Hand knobs with M10 x 25 studs are used on the square-tube cup frame of a glass lifter. The tube walls are too thin to hold their threads, so each knob needs a threaded seat welded to the tube.

- Two seats sit outside sliding sleeves. There the stud passes through the seat and a 4.5 mm wall, crosses 1 mm of play, and presses on the bar inside.
- A third sits inside the crossbar's end, under a 4 mm wall, in a 42 mm square opening.
- At least 5 mm of stud must remain for tightening.
- Hand torque about 5 Nm, many times a week, often with grit on the thread.
- Three per machine, so 450 a year.

Stud length settles this one. Of its 25 mm, the sleeve's wall and play take 5.5. A seat 12 mm long leaves 7.5 mm for tightening and still gives 1.2 diameters of thread.

Five newton-metres on an M10 stud press with roughly 2.5 kN, which is little for that thread even in S235. The mild steel is chosen because it welds readily to the tubes.

The outside is 20 mm, so 5 mm of metal surrounds the thread, and the weld at the foot stays away from it. The same piece fits inside the crossbar, so one turned part serves all three places. It is turned from bar, tapped right through so that grit can fall out, and parted off. The free end has a 0.5 mm chamfer; the welded end is left square to sit flat on the tube.

The model, in FreeCAD:

```python
"""Knob boss."""

import FreeCAD as App
import Part
from FreeCAD import Vector

BREAK = 0.5
KNOB_M = 10
KNOB_BOSS_L = 12

boss = Part.makeCylinder(KNOB_M, KNOB_BOSS_L)
top_edges = [e for e in boss.Edges if e.BoundBox.ZMin > KNOB_BOSS_L - 0.01]
boss = boss.makeChamfer(BREAK, top_edges)

bore = Part.makeCylinder(KNOB_M / 2, KNOB_BOSS_L + 2, Vector(0, 0, -1))

result = boss.cut(bore)
Part.show(result)
```
